A robot's trailing rear wheel swivels about an upright stem, which turns in two bearings and carries the wheel's fork below. Heights are from the top face of the fork's crown.

- Crown: 20 mm hole, and four M5 threads on a 46 mm circle.
- Bearings 25 × 47 × 12: the lower from 9 to 21 mm, the upper from 48 to 60 mm. A loose sleeve separates their inner rings.
- A self-locking shaft nut M25 × 1.5, 9 mm wide, clamps the rings from above. It has its own locking screw and needs no keyway.
- The bearing housing begins 9 mm above the crown.
- A slip ring stands at 75 mm. Its 10 mm rotor reaches down to 63 mm and turns with the stem; its lead runs down to the fork.
- Load: 350 N upward, 45 mm off the axis, with 50 N sideways at the ice, 256 mm below datum.
- Wet, near freezing; four a year.

Bending is worst at the lower bearing. The offset wheel gives 350 × 0.045 = 15.8 N m, the side force about 50 × 0.27 = 13.5 N m, and together they make 21 N m. A 25 mm stem with a 10 mm bore has a section modulus of 1,495 mm³, so the stress is 14 MPa. C45 steel also gives the nut a durable thread. It rusts in the wet, so the stem is blackened, which hardly alters its sizes, and must be kept oiled.

The stem is turned, so the journals, thread and spigot share one axis. At the bottom a spigot 4 mm long centres it in the crown under a 60 mm flange. The flange is 5 mm thick, which leaves 4 mm below the housing for screw heads. A 31 mm shoulder then meets the lower inner ring at 9 mm.

A groove 3 mm wide and 22.6 mm across lets the threading tool run out inside the upper bearing's width, so the nut seats fully. The stem ends at 70 mm, past the nut and short of the slip ring. The bore is reamed for the rotor and passes the lead.

The part in CadQuery (millimetres):

```python
"""Caster stem, upright on the swivel's axis. Heights here are from the ice: the crown's top face, the brief's datum, is at z = 256."""

import cadquery as cq

CLEARANCE = {2.5: 2.9, 3: 3.4, 4: 4.5, 5: 5.5, 6: 6.6, 8: 9}  # ISO 273 medium
BEARINGS = {6900: (10, 22, 6), 6805: (25, 37, 7), 6004: (20, 42, 12), 6005: (25, 47, 12)}
CROWN_Z = 244
CROWN_T = 12
CROWN_TOP = CROWN_Z + CROWN_T
STEM_D = 25
STEM_BORE = 10
STEM_PILOT = 20
STEM_BEARINGS = (265, 304)
STEM_END = 326
STEM_NUT_Z = STEM_BEARINGS[1] + BEARINGS[6005][2]
STEM_RELIEF = 3
STEM_SCREW = 5
STEM_SCREW_GRIP = 5
STEM_SCREW_CIRCLE = 46

flange, relief = CROWN_TOP + STEM_SCREW_GRIP, STEM_NUT_Z - STEM_RELIEF
bore_r, pilot_r, stem_r = STEM_BORE / 2, (STEM_PILOT - 0.04) / 2, STEM_D / 2
pilot_z = CROWN_TOP - 4

# Half the section, (radius, z), with its chamfers
section = [
    (bore_r, pilot_z + 0.5),
    (bore_r + 0.5, pilot_z),
    (pilot_r - 0.5, pilot_z),
    (pilot_r, pilot_z + 0.5),
    (pilot_r, CROWN_TOP),
    (30 - 0.5, CROWN_TOP),
    (30, CROWN_TOP + 0.5),
    (30, flange - 0.5),
    (30 - 0.5, flange),
    (15.5, flange),
    (15.5, STEM_BEARINGS[0]),
    (stem_r, STEM_BEARINGS[0]),
    (stem_r, relief),
    (stem_r - 1.2, relief),
    (stem_r - 1.2, STEM_NUT_Z),
    (stem_r, STEM_NUT_Z),
    (stem_r, STEM_END - 1),
    (stem_r - 1, STEM_END),
    (bore_r + 0.5, STEM_END),
    (bore_r, STEM_END - 0.5),
]

stem = cq.Workplane("XZ").polyline(section).close().revolve(360, (0, 0, 0), (0, 1, 0))

# Screw holes in the flange
screws = (
    cq.Workplane("XY", origin=(0, 0, flange))
    .polarArray(STEM_SCREW_CIRCLE / 2, 45, 360, 4)
    .circle(CLEARANCE[STEM_SCREW] / 2)
    .extrude(-STEM_SCREW_GRIP)
)

result = stem.cut(screws)
```
